Calibration standards stand apart from the samples, in a small rack of their own. It has two equal plates, one above the other, that keep the vessels upright; a floor below will copy your pattern. Design the plate.

Hold eleven tubes of 15 mm and one bottle of 28 mm. Origin: the machine's column axis, x to the right, y rearward, in mm. A probe reaches any point between radius 100 and 255, up to 30° from the x axis. Posts with M3 threads stand at (143, 9), (262, 12), (202, 82) and (140, 58).

A wash station occupies everything up to x = 121, sample racks begin at y = 0, and the arm's sweep ends at radius 293. Users must tell this rack from the bright steel ones at a glance. Splashes of dilute acid. We need 600 plates a year.

The probe's reach sets the pattern. Seven tubes stand on a ray at 7.5°, from radius 134 to 254, and four more at 16.5°, from 140 to 200. The bottle follows them at radius 229. A pitch of 20 mm leaves 4 mm of metal between the 16 mm tube holes. These holes, and the 30 mm one for the bottle, are wide enough for a vessel to be dropped in with one hand.

The outline is a six-sided plate that takes in the four posts. It keeps 2 mm from the wash station and 4 mm from the sample racks, and its corners are rounded 4 mm for the hand.

I laser-cut it from 2 mm 5052 aluminium. Black anodising, sealed, gives the colour that sets this rack apart, and protects the metal from splashes that are soon rinsed off. Acid below about pH 4 eats the oxide if it is left standing, so the user's manual must ask for that rinse. Both plates come from the same cutting file.

The part in build123d (millimetres):

```python
"""Standards plate."""

import math
from build123d import *

CLEAR = {2.5: 2.9, 3: 3.4, 4: 4.5, 5: 5.5}  # clearance holes, ISO 273 medium


def polar(r, angle):
    return r * math.cos(math.radians(angle)), r * math.sin(math.radians(angle))


TUBE_HOLE = 16
BOTTLE_HOLE = 30
STANDARD_PLAN, STANDARD_T = [(123, 4), (281, 4), (281, 32), (236, 89), (196, 89), (123, 62)], 2
STANDARD_TUBES = [polar(134 + 20 * k, 7.5) for k in range(7)] + [polar(140 + 20 * k, 16.5) for k in range(4)]
STANDARD_BOTTLE, STANDARD_POSTS = polar(229, 16.5), [(143, 9), (262, 12), (202, 82), (140, 58)]


def rounded(corners, r):
    with BuildSketch() as outline:
        Polygon(*corners, align=None)
        fillet(outline.vertices(), r)
    return outline.sketch


def circles(points, d):
    """Round holes in the open sketch."""
    with Locations(*points):
        Circle(d / 2, mode=Mode.SUBTRACT)


tube = TUBE_HOLE
bottle = BOTTLE_HOLE

with BuildPart() as plate:
    with BuildSketch():
        add(rounded(STANDARD_PLAN, 4))
        circles(STANDARD_TUBES, tube)
        circles([STANDARD_BOTTLE], bottle)
        circles(STANDARD_POSTS, CLEAR[3])
    extrude(amount=STANDARD_T)

result = plate.part
```
